At 3000 rpm, both ways, this shaft carries a brushless rotor and drives the first gear of a wheel gearhead with 0.955 N m, 2.1 N m at peak. Zero is the joint between gearhead and motor: the gear, 40 left-hand helical teeth of 20° and module 0.8 with −0.3 shift, lies from −16 to −8 mm at a centre distance of 22.14 mm and is to turn at 3:10. On the motor side follow a seal for a 15 mm shaft from 2.5 to 7.5 mm, a 15 × 32 × 9 mm ball bearing from 8 mm, a rotor 38 mm long with a 16 mm bore and 5 × 5 × 20 mm key from 20.5 mm, and a 10 × 26 × 8 mm bearing from 65 mm. Seal and front bearing go on over the gear end; 300 are needed yearly.

Twelve teeth give the ratio. Their tip diameter is 12.3 mm, so the pinion can be cut on the shaft and still pass through the seal and the front bearing. A shift of +0.3 prevents undercut.

Behind the teeth a neck of 8.5 mm, just under the 8.7 mm root, gives the hob its run-out. A cone then rises at 25° to the seal track and opens the lip gently as the shaft enters. The neck is the thinnest loaded section: 2.1 N m twists it with 17 MPa. The tooth force, 8 mm away, is about 410 N tangential, 160 N radial and 150 N axial, and bends it with up to 64 MPa.

The track is 14.92 ± 0.02 mm, 0.08 mm under the bearing journal, so the bearing slides over it without marking it. The seal asks for an h11 shaft, 14.89 to 15 mm, and a track of 14.8 mm would be 0.09 mm too thin for that. A 19 mm collar stops the bearing on one side and the rotor on the other. The rotor seat has 0.04 mm of play for bonding, besides the key.

16MnCr5 is turned, hobbed and case-hardened, which suits both teeth and seal lip. The seats and the seal track are ground last.

The model, in CadQuery:

```python
"""Motor shaft.

z = 0 is the free end of the teeth, 16.5 mm before the joint between gearhead and motor, and z runs toward the motor.
The y values below count along the same axis, with that joint at FLANGE_Y = 97.
"""

import math
import cadquery as cq

LEAD = 0.5  # lead-in chamfer
EDGE = 0.3  # broken edge of small steel pieces
PILOT_PLAY = 0.04  # play of the rotor seat in the rotor's bore
J5 = 0.002
KEY_DEPTH = {4: (2.5, 1.8), 5: (3, 2.3), 6: (3.5, 2.8)}  # DIN 6885: in the shaft, in the hub
B6000 = (10, 26, 8)
B6002 = (15, 32, 9)
CARRIER_W = 54
CASE_L = 70
CASE_Y = CARRIER_W / 2
MOTOR_SEAL = (15, 24, 5)
FLANGE_Y = CASE_Y + CASE_L
PRESSURE_ANGLE, BACKLASH = 20, 0.05
MOTOR_PINION = dict(module=0.8, teeth=12, shift=0.3, helix=20, y=80.5, width=8.5)
ROTOR_BORE = 16
ROTOR_KEY = (5, 20)
FRONT_L = 20
STACK_L = 30
STACK_Y = FLANGE_Y + FRONT_L
REAR_Y = STACK_Y + STACK_L
FRONT_BEARING_Z = 8
NECK_D, NECK_L, NECK_CONE = 8.5, 4, 7  # a 32 mm hob runs out over neck and cone, which also leads the seal on
MOTOR_TRACK = MOTOR_SEAL[0] - 0.08  # ±0.02: within the seal's h11, and the front bearing passes over it without touching
REAR_BEARING_Z = 15
ROTOR_Y, ROTOR_L = STACK_Y + 0.5, 38  # where the rotor starts, and its length


def polar(radius, angle):
    return (radius * math.cos(math.radians(angle)), radius * math.sin(math.radians(angle)))


def pitch_d(gear):
    return gear["module"] * gear["teeth"] / math.cos(math.radians(gear["helix"]))


def tip_d(gear):
    return pitch_d(gear) + 2 * gear["module"] * (1 + gear["shift"])


def end_y(gear):
    return gear["y"] + gear["width"]


def twist(gear, length):
    """Degrees that a helical tooth winds on over a length."""
    return math.degrees(2 * length * math.tan(math.radians(gear["helix"])) / pitch_d(gear))


FRONT_BEARING_Y, REAR_BEARING_Y = FLANGE_Y + FRONT_BEARING_Z, REAR_Y + REAR_BEARING_Z
MOTOR_SHAFT = (MOTOR_PINION["y"], [
    (tip_d(MOTOR_PINION), end_y(MOTOR_PINION)), (NECK_D, end_y(MOTOR_PINION) + NECK_L), (MOTOR_TRACK, FRONT_BEARING_Y - EDGE, NECK_D, NECK_CONE),
    (B6002[0] + J5, FRONT_BEARING_Y + B6002[2], MOTOR_TRACK, EDGE), (19, ROTOR_Y), (ROTOR_BORE - PILOT_PLAY, ROTOR_Y + ROTOR_L), (14, REAR_BEARING_Y),
    (B6000[0] + J5, REAR_BEARING_Y + B6000[2])])
ROTOR_KEY_Y = ROTOR_Y + ROTOR_L / 2


def shaft_steps(shaft):
    """A shaft's steps, measured from its own front end."""
    return [(d, y - shaft[0], *cone) for d, y, *cone in shaft[1]]


def stepped(steps, edge=EDGE):
    """The (r, z) outline of a row of diameters from z = 0 on, with each outside corner chamfered."""
    points, start = [], 0
    sizes = [0, *(step[0] for step in steps), 0]
    for (d, end, *cone), before, after in zip(steps, sizes, sizes[2:]):
        r = d / 2
        if cone:
            points += [(cone[0] / 2, start)] * (cone[0] > before) + [(r, start + cone[1])]
        else:
            points += [(r - edge, start), (r, start + edge)] if d - before > 2 * edge else [(r, start)]
        points += [(r, end - edge), (r - edge, end)] if d - after > 2 * edge else [(r, end)]
        start = end
    return points


def key_floor(key, d):
    return d / 2 - KEY_DEPTH[key[0]][0]


def key_seat(key, d, z):
    """The cutter of a closed keyway on a shaft's +X side."""
    return (
        cq.Workplane("YZ")
        .workplane(offset=key_floor(key, d))
        .center(0, z)
        .slot2D(key[1], key[0], 90)
        .extrude(key[0])
    )


def tooth_gaps(gear):
    """The gaps between a gear's involute teeth, as solids from z = 0 over its face width; a tooth stands on +X."""
    module, count = gear["module"], gear["teeth"]
    pitch, normal = pitch_d(gear) / 2, math.radians(PRESSURE_ANGLE)
    across = math.atan(math.tan(normal) / math.cos(math.radians(gear["helix"])))
    base, root, over = pitch * math.cos(across), pitch - module * (1.25 - gear["shift"]), tip_d(gear) / 2 + 0.1

    def half_gap(r):
        angle = math.acos(min(base / r, 1))
        tooth = (math.pi / 2 + 2 * gear["shift"] * math.tan(normal)) / count - BACKLASH / (2 * pitch)
        return math.degrees(math.pi / count - tooth - (math.tan(across) - across) + (math.tan(angle) - angle))

    start = max(base, root + 0.3 * module)
    flank = [polar(r, half_gap(r)) for r in (start + (over - start) * (k / 4) ** 1.5 for k in range(5))]
    other = [(x, -y) for x, y in flank]
    foot = polar(root, 0.6 * half_gap(start))
    gap = (
        cq.Workplane("XY")
        .moveTo(*flank[0])
        .spline(flank[1:], includeCurrent=True)
        .lineTo(over + 1, 0)
        .lineTo(*other[-1])
        .spline(other[-2::-1], includeCurrent=True)
        .lineTo(foot[0], -foot[1])
        .lineTo(*foot)
        .close()
        .twistExtrude(gear["width"], twist(gear, gear["width"]), combine=False)
    )
    turns = [(k + 0.5) * 360 / count for k in range(count)]
    return cq.Workplane("XY").newObject([gap.val().rotate(cq.Vector(0, 0, 0), cq.Vector(0, 0, 1), a) for a in turns])


steps = shaft_steps(MOTOR_SHAFT)
shaft = (
    cq.Workplane("XZ")
    .polyline([*stepped(steps, LEAD), (0, steps[-1][1]), (0, 0)])
    .close()
    .revolve(360, (0, 0, 0), (0, 1, 0))
    .cut(key_seat(ROTOR_KEY, ROTOR_BORE, ROTOR_KEY_Y - MOTOR_SHAFT[0]))
    .cut(tooth_gaps(MOTOR_PINION))
)

result = shaft
```
